- Job: tie the feet of two posts under a chassis rail, so that rail, posts and this piece form one leg.
- The posts are 30 square and stand 325 apart, face to face. The piece lies in line with them, between 30 and 60 above the floor.
- In half of the places one post ends at 45, so the piece meets that post with its upper half only.
- The parts are welded together and coated as one frame.
- Worst load: the whole machine, 200 kg, set down by a forklift on an object under the middle of one piece, about 2000 N.
- Quantity: 1,200 a year.

As a beam on two posts, the sill sees 2000 × 325 / 4 = 162,500 N mm when the machine lands on something. Square tube of 30 x 30 x 3 has a section modulus of about 2,500 mm³, so the stress is about 65 MPa. S235 carries that with room to spare, and a solid bar would only add weight.

The tube's width matches the posts, so the sides lie flush for welding. It is sawn square to 325 and needs no holes. S235 welds without preparation beyond cleaning.

Where the post ends halfway up the sill, only the upper half can be welded to it. That end is the weak spot, and the 65 MPa doesn't cover its weld.

CAD program (CadQuery, mm):

```python
"""Front sill, drawn upright: its length runs along z, centred on the origin. In the chassis it lies level, with its axis 45 above the floor."""

import cadquery as cq

TUBE = 30
TUBE_T = 3
LEGS = ((-675, -290), (-115, 195), (365, 675))  # between them go a forklift's tines, set 480 apart; nothing hangs below the rails there
length = LEGS[0][1] - LEGS[0][0] - 2 * TUBE

bore = (
    cq.Workplane("XY")
    .box(TUBE - 2 * TUBE_T, TUBE - 2 * TUBE_T, length)
    .edges("|Z")
    .fillet(1)
)

result = (
    cq.Workplane("XY")
    .box(TUBE, TUBE, length)
    .edges("|Z")
    .fillet(TUBE_T + 1)
    .cut(bore)
)
```
